Every bag sealer we ship needs a plate with its type, voltage, power and serial number, readable for the machine's life. It goes on the right end wall of the housing, which is flat painted steel, 2 mm thick. The wall already has four 3.1 mm holes in a rectangle 87 mm wide and 41 mm high. Measured from the middle of that rectangle, a recessed handle begins 28 mm above, and the wall is flat for at least 60 mm to each side. It's a dry packing room: hands and a damp cloth touch the plate, nothing else loads it. We need 3,000 a year.

The plate only has to stay flat, legible and free of rust, so I use 0.5 mm aluminium 5052-H32, painted dark grey. The steel wall behind it gives the stiffness. It is a flat laser-cut blank, with no forming and no tool to pay for. A plain painted blank would show none of the four things the plate is for. So once it is painted, each plate is laser-marked through the paint to the bright aluminium with the type, voltage, power and its own machine's serial number, in letters 3 mm high. The marks lie below the face of the paint, where hands and a damp cloth hardly wear them, and the bare aluminium in them can't rust. Four lines, 6 mm apart, take 21 mm of height and fit between the two rows of rivets, which are 41 mm apart.

The wall's holes set the pattern at 87 x 41 mm. I put the edge 4.5 mm outside each hole centre, which leaves 3 mm of metal beyond a 3.1 mm hole and makes the plate 96 x 50 mm. Its top edge is then 25 mm above the centre, 3 mm short of the handle. The holes take 3 mm rivets, so the plate can't be swapped casually, and they sit in the corners, clear of the text. The corners are rounded to 2 mm because hands pass them on the way to the handle.

The part in CadQuery (millimetres):

```python
"""Rating plate."""

import cadquery as cq

RIVET_HOLE = 3.1
TAG_L = 96
TAG_H = 50
TAG_T = 0.5
TAG_RIVETS = [(a * (TAG_L / 2 - 4.5), b * (TAG_H / 2 - 4.5)) for a in (-1, 1) for b in (-1, 1)]

# Painted, then laser-marked through the paint: type, voltage, power and serial number, 3 mm high
result = (
    cq.Workplane("XY")
    .rect(TAG_L, TAG_H)
    .extrude(TAG_T)
    .edges("|Z")
    .fillet(2)
    .faces(">Z")
    .workplane(origin=(0, 0, TAG_T))
    .pushPoints(TAG_RIVETS)
    .hole(RIVET_HOLE)
)
```
